The front opening of a tunnel robot's hull needs a removable cover, 60 a year, that keeps out drips and carries the docking parts; measure sideways from the middle and up from the ground. It lies flush in a 3 mm thick surround with an opening of 379 × 203 mm, corner radius 28.5, centred at 265, and closes a 336 × 180 mm frame opening through a gasket with fourteen M4 screws at ±47.5 and ±142.5 (heights 170 and 360) and at ±183 (207, 265 and 323). It holds 18 mm barrel sensors at ±150, height 227, and a like camera at 0, height 248; an insulating charging block behind it shows two 158 × 22 mm round-ended faces at heights 306 and 338 and hangs on M4 threads at ±88, height 322, and a person must be able to pull the cover off by hand.

A flat 3 mm sheet of 5052-H32 is as thick as its surround, so it lies flush, and the laser cuts everything but the two drilled stud holes in one go. The outline is 378 × 202 mm with 28 mm corners, which leaves an even 0.5 mm gap.

The sheet overlaps the frame opening by 21 mm at the sides and 11 mm above and below, enough for the gasket and the screws.

Sensor holes are 18.5 mm and the charging slots 158.5 × 22.5 mm, to take barrels and block with a little play. The block hangs on two clinched studs, so no screw heads show beside the charging faces.

For pulling it off there are two half-round finger openings of 16 mm radius at ±124, height 315, with the flat edge on top for the fingertips to grip. They go right through the sheet, so a plastic cup is bonded behind each: it keeps the drips out and leaves the fingers 15 mm of depth from the front face. Three 12 × 4 mm slots lie in the lower screw row. The router breaks the edges that hands meet.

CAD program (CadQuery, mm):

```python
"""Front panel, drawn flat: x runs sideways from the middle, y is the height above the ground, and z points out of the hull."""

import math

import cadquery as cq

CLEAR = {3: 3.4, 4: 4.5, 5: 5.5, 6: 6.6, 8: 9}
SEAM = 0.5
PANEL_W, PANEL_H, PANEL_R, PANEL_T, PANEL_Z = 378, 202, 28, 3, 265
SCREW_EDGE, SCREW_PITCH_X, SCREW_PITCH_Z = 6, 95, 58
PANEL_SCREWS = [(k * SCREW_PITCH_X, PANEL_Z + s * (PANEL_H / 2 - SCREW_EDGE)) for s in (-1, 1) for k in (-1.5, -0.5, 0.5, 1.5)]
PANEL_SCREWS += [(s * (PANEL_W / 2 - SCREW_EDGE), PANEL_Z + k * SCREW_PITCH_Z) for s in (-1, 1) for k in (-1, 0, 1)]
PANEL_SLOTS, PANEL_SLOT = [(k * SCREW_PITCH_X, PANEL_Z - PANEL_H / 2 + SCREW_EDGE) for k in (-1, 0, 1)], (12, 4)
SONARS, DOCK_CAMERA = [(-150, 227), (150, 227)], (0, 248)
SENSOR_BARREL = 18
GRIPS = [(-124, 315), (124, 315)]
GRIP_R = 16
SLOT_L = 158
SLOT_W = 22
CHARGE_Z = 322
SLOT_PITCH = 32
BLOCK_STUD = 88


def panel_blank():
    return (
        cq.Workplane("XY")
        .moveTo(0, PANEL_Z)
        .rect(PANEL_W, PANEL_H)
        .extrude(PANEL_T)
        .edges("|Z")
        .fillet(PANEL_R)
        .pushPoints(PANEL_SCREWS)
        .circle(CLEAR[4] / 2)
        .cutBlind(PANEL_T)
        .pushPoints(PANEL_SLOTS)
        .slot2D(*PANEL_SLOT)
        .cutBlind(PANEL_T)
    )


def half_moon(radius, corner=2):
    # the lower half of a disc, with its two corners rounded
    flat = math.sqrt((radius - corner) ** 2 - corner**2)
    k = radius / (radius - corner)
    x, y = flat * k, -corner * k
    return (
        cq.Workplane("XY")
        .moveTo(-flat, 0)
        .lineTo(flat, 0)
        .tangentArcPoint((x, y), relative=False)
        .threePointArc((0, -radius), (-x, y))
        .tangentArcPoint((-flat, 0), relative=False)
        .close()
        .extrude(PANEL_T)
    )


panel = (
    panel_blank()
    .pushPoints([*SONARS, DOCK_CAMERA])
    .circle((SENSOR_BARREL + SEAM) / 2)
    .cutBlind(PANEL_T)
    .pushPoints([(s * BLOCK_STUD, CHARGE_Z) for s in (-1, 1)])
    .circle(4 / 2)
    .cutBlind(PANEL_T)
    .pushPoints([(0, CHARGE_Z + s * SLOT_PITCH / 2) for s in (-1, 1)])
    .slot2D(SLOT_L + SEAM, SLOT_W + SEAM)
    .cutBlind(PANEL_T)
)
for x, y in GRIPS:
    panel = panel.cut(half_moon(GRIP_R).translate((x, y, 0)))

result = panel
```
